A robot sets a filled cup, 52 mm across the foot and 0.35 kg, on a small level stand, where a sensor must notice it. The stand's top lies 62.5 mm above a smooth steel deck, measured at its middle; the deck slopes 14.1° from back down to front and 0.3° sideways, and has a 24 mm cable hole under that middle. The sensor is a cylinder 30 mm across and 40 mm long, flush with the top at its centre. Beer gets spilt here and customers look straight at it, so there should be no seams or visible screws; a few tens a year are wanted.

The stand is a hollow box, open below, whose rim is cut to the deck's slope and glued down. Injection moulded black ABS gives top and sides in one piece. Beer can enter only round the sensor and under the rim, so glue must fill both joints all round. At a few tens a year the mould is dear for each piece; I accept that for the surface, and keep the tool simple.

It opens straight, without slides. The walls are 2.5 mm with 1° of draft inside and out, and the mould parts along the slanted rim. The sides are about 51 mm high at the back and 74 at the front.

The top is 113 × 90 mm, which leaves 30 and 19 mm beside the cup's foot. The sensor allows less placing error: the foot covers all of it only up to 26 − 15 = 11 mm off centre. The top's edges are rounded by 1 mm.

The sensor sits in a 12 mm deep collar. The bore is 30.1 mm at the top and widens slightly downward, so it leaves the core and takes glue. About 22 mm remain under the sensor for its cable.

The part in FreeCAD (millimetres):

```python
"""Platform. The origin is the middle of its top, with z up and the front toward -y; the deck lies 62.5 mm below."""

import math
import FreeCAD as App
import Part
from FreeCAD import Vector

FLOOR_T, PLATE_T = 5, 15  # two plates under the robot; the deck's heights count from the underside of the lower one
MOUNT = FLOOR_T + PLATE_T


def lean(height, angle):
    return abs(height) * math.tan(math.radians(angle))


def wrap(length, width, r, inset=0.0, z=0.0):
    """The outline of a rectangle with corners of radius r, moved in by inset."""
    x, y = length / 2 - r, width / 2 - r
    corners = []
    for cx, cy, start in [(-x, -y, 180), (x, -y, 270), (x, y, 0), (-x, y, 90)]:
        angles = [math.radians(start + turn) for turn in (0, 45, 90)]
        corners.append([Vector(cx + (r - inset) * math.cos(a), cy + (r - inset) * math.sin(a), z) for a in angles])
    edges = []
    for k, corner in enumerate(corners):
        edges.append(Part.Arc(*corner).toShape())
        edges.append(Part.LineSegment(corner[2], corners[(k + 1) % 4][0]).toShape())
    return Part.Wire(edges)


def slab(length, width, r, *levels, edge=0):
    """A drafted body through levels (z, inset); edge rounds its last end."""
    body = Part.makeLoft([wrap(length, width, r, inset, z) for z, inset in levels], True, True)
    if edge:
        body = body.makeFillet(edge, [e for e in body.Edges if abs(e.CenterOfMass.z - levels[-1][0]) < 1e-3])
    return body


def post(d, tip, root, angle):
    """A drafted boss along z: d across at its tip, wider toward its root."""
    return Part.makeCone(d / 2, d / 2 + lean(tip - root, angle), abs(tip - root), Vector(0, 0, tip), Vector(0, 0, root - tip))


APEX = (-139, -112, MOUNT + 160)
RIGHT = (0.03, 0.25)


def level(slope, x, y):
    return APEX[2] + slope[0] * (x - APEX[0]) + slope[1] * (y - APEX[1])


def facet(slope, x, y):
    """The plane of a flat part of the deck, with its origin at x, y."""
    return App.Placement(Vector(x, y, level(slope, x, y)), App.Rotation(Vector(0, 0, 1), Vector(-slope[0], -slope[1], 1)))


PLATFORM_AT, PLATFORM_SIZE, PLATFORM_TOP, PLATFORM_TURN = (-47, -457), (113, 90), MOUNT + 139, -8
PLATFORM = App.Placement(Vector(*PLATFORM_AT, PLATFORM_TOP), App.Rotation(Vector(0, 0, 1), PLATFORM_TURN))
SENSOR_D, BOX_WALL = 30, 2.5


def deck_under(place):
    """The deck's plane in a fitting's own axes."""
    return place.inverse() * facet(RIGHT, place.Base.x, place.Base.y)


def platform_outside():
    length, width = PLATFORM_SIZE
    return slab(length, width, 1.5, (-110, -lean(110, 1)), (0, 0), edge=1)


length, width = (size - 2 * BOX_WALL for size in PLATFORM_SIZE)
box = platform_outside()
box = box.cut(slab(length, width, 1.5, (-BOX_WALL, 0), (-111, -lean(108, 1))))
box = box.fuse(post(SENSOR_D + 4, -12, -1, 1)).removeSplitter()
box = box.cut(post(SENSOR_D + 0.1, 0, -13, 0.6))

# keep what stands above the deck
above = Part.makeBox(200, 200, 150, Vector(-100, -100, 0))
above.Placement = deck_under(PLATFORM)

result = box.common(above)
Part.show(result)
```
